- Hub of a running wheel on a rail camera carriage.
- Outside: a urethane tyre, 160 mm in diameter, 24 mm wide and 6 mm thick, moulded on. It must not creep or peel.
- Inside: two bearings side by side, 15 × 32 × 9 mm, the first starting 2.5 mm from the hub's inner face. A 19 mm axle collar reaches in to meet it.
- Frame plates stand beside the tyre: on its inner side the chassis's edge at 2 mm, 59 to 67 mm below the axle's middle, and the side member at 4 mm; on its outer side the skirt plate at 6 mm.
- Load: 206 N if only two wheels touch. Speed: 500 rpm.
- Low weight matters, as the carriage is lifted by hand.
- Wet grass and grit; 48 a year.

Smooth running depends on the rim being true to the bearings, so both are turned from aluminium bar about the same axis.

The bearing bore is 31.985 mm, a press fit, because the outer rings turn with the wheel. The rings rest against a shoulder 2.5 mm thick, whose 28 mm opening clears the axle collar. A groove at the far side takes a circlip.

The rim is 148 mm across. Two grooves, 4 mm wide and 1.5 mm deep, fill with urethane and lock the tyre sideways; bond alone would have to resist peeling.

The load is small: 206 N on one 7 × 24 mm spoke is 1.2 N/mm². So five windows are milled out, leaving five such spokes and a 5 mm rim, 3.5 mm under the grooves. The rim is stressed most, where it bends between two spokes. Taken as a beam 84 mm long, held at both ends and only 3.5 mm thick, it sees 206 × 84 / 8 = 2160 N mm, or 44 N/mm². Aluminium 6061-T6 yields at about 275 N/mm² and bears about 95 N/mm² in lasting reversals, so the rim holds. The windows' 7 mm corner radii suit an ordinary cutter.

The part in FreeCAD (millimetres):

```python
"""Wheel hub."""

import FreeCAD as App
import Part
from FreeCAD import Vector

WHEEL_D = 160
WHEEL_W = 24
TYRE_T = 6
TYRE_KEY, TYRE_KEYS = (4, 1.5), (6, 18)  # grooves in the rim, which the tyre fills
BEARING = (15, 32, 9)  # 6002: bore, outside, width
HUB_SEAT = 31.985
HUB_SHOULDER, CLIP_GROOVE = 2.5, (33.7, 1.3)  # groove for a DIN 472 circlip 32 x 1.2


def half_section(*points):
    """Half of a round piece's section, as (radius, z)."""
    corners = [Vector(x, 0, z) for x, z in points]
    return Part.Face(Part.makePolygon(corners + corners[:1]))


def bearing_bore():
    """Seat of two 6002 bearings between a shoulder and a circlip, from the open end down."""
    r, clip, (groove, wide) = HUB_SEAT / 2, HUB_SHOULDER + 2 * BEARING[2], CLIP_GROOVE
    return [(r + 0.5, WHEEL_W), (r, WHEEL_W - 0.5), (r, clip + wide), (groove / 2, clip + wide), (groove / 2, clip), (r, clip), (r, HUB_SHOULDER), (14, HUB_SHOULDER), (14, 0)]


def wheel_rim():
    r, (wide, deep) = WHEEL_D / 2 - TYRE_T, TYRE_KEY
    return [(r, 0), *[(r - down, z + side * wide / 2) for z in TYRE_KEYS for down, side in ((0, -1), (deep, -1), (deep, 1), (0, 1))], (r, WHEEL_W)]


r = WHEEL_D / 2 - TYRE_T
hub = half_section(*wheel_rim(), *bearing_bore()).revolve(Vector(0, 0, 0), Vector(0, 0, 1), 360)

windows = Part.makeCylinder(r - 5, WHEEL_W).cut(Part.makeCylinder(22, WHEEL_W))
spoke = Part.makeBox(r, 7, WHEEL_W, Vector(0, -3.5, 0))
for i in range(5):
    windows = windows.cut(spoke.rotated(Vector(0, 0, 0), Vector(0, 0, 1), i * 72))

for window in windows.Solids:
    upright = [e for e in window.Edges if e.BoundBox.ZLength > WHEEL_W / 2]
    hub = hub.cut(window.makeFillet(7, upright))

result = hub
Part.show(result)
```
